A robot's camera looks through toughened glass, 264 × 62 × 4 mm, behind a slot of 244 × 46 mm with round ends in a sheet wall. The glass needs a seal on each face, toward the wall in front and toward a clamping frame behind. Use one design for both places.

M4 studs are pressed flush into the wall and painted over. From the slot's centre, they stand at (±141, 0), (±70, ±39) and (0, ±39) mm. Spacers of 7 mm outside diameter on them hold wall and frame 8 mm apart. A rubber surround as thick as the glass fills the space around it. There is room for 320 × 105 mm.

The seal has to keep out spray and dust to IP65, cushion the glass against knocks, and stay out of the camera's view. That makes 60 a year.

The spacers leave 8 - 4 = 4 mm for two seals, so each works in a 2 mm gap. I use 3 mm closed-cell foam, which is squeezed by a third and bears softly on the glass.

The outline is 298 × 94 mm with 6 mm corners. It takes in all eight studs, but doesn't seal them: water that got past a stud's head would run on inside its spacer, where there is no foam. Their press fit and the paint over them have to keep it out. The holes are 6.7 mm and grip the 7 mm spacers, which hold the foam in position while the stack is built up. At least 4.6 mm of foam remains outside the holes along the long edges.

The opening is a slot of 246 × 48 mm, 1 mm back from the wall's slot all round, so there is room for the foam to bulge before it shows. It still laps the glass by 7 mm along the long edges. The piece is laser-cut from sheet and is symmetrical, so it can't be fitted the wrong way round.

CAD program (FreeCAD, mm):

```python
"""Window gasket."""

import FreeCAD as App
import Part
from FreeCAD import Vector

GASKET_T = 3
SPACER_RING = 7
GASKET_HOLE = SPACER_RING - 0.3
WINDOW_L = 244
WINDOW_H = 46
WINDOW_FRAME = (298, 94)
WINDOW_STUDS = [(s * 141, 0) for s in (-1, 1)] + [(s * 70, v * 39) for s in (-1, 0, 1) for v in (-1, 1)]  # flush under the paint


def window_blank(hole=GASKET_HOLE):
    length, height = WINDOW_FRAME
    blank = Part.makeBox(length, height, GASKET_T, Vector(-length / 2, -height / 2, 0))
    blank = blank.makeFillet(6, [e for e in blank.Edges if e.BoundBox.ZLength > GASKET_T / 2])
    holes = [Part.makeCylinder(hole / 2, GASKET_T, Vector(x, y, 0)) for x, y in WINDOW_STUDS]
    return blank.cut(holes)


r = (WINDOW_H + 2) / 2
x = (WINDOW_L + 2) / 2 - r
slot = Part.Wire([
    Part.LineSegment(Vector(-x, -r, 0), Vector(x, -r, 0)).toShape(),
    Part.Arc(Vector(x, -r, 0), Vector(x + r, 0, 0), Vector(x, r, 0)).toShape(),
    Part.LineSegment(Vector(x, r, 0), Vector(-x, r, 0)).toShape(),
    Part.Arc(Vector(-x, r, 0), Vector(-x - r, 0, 0), Vector(-x, -r, 0)).toShape(),
])
opening = Part.Face(slot).extrude(Vector(0, 0, GASKET_T))

result = window_blank().cut(opening)
Part.show(result)
```
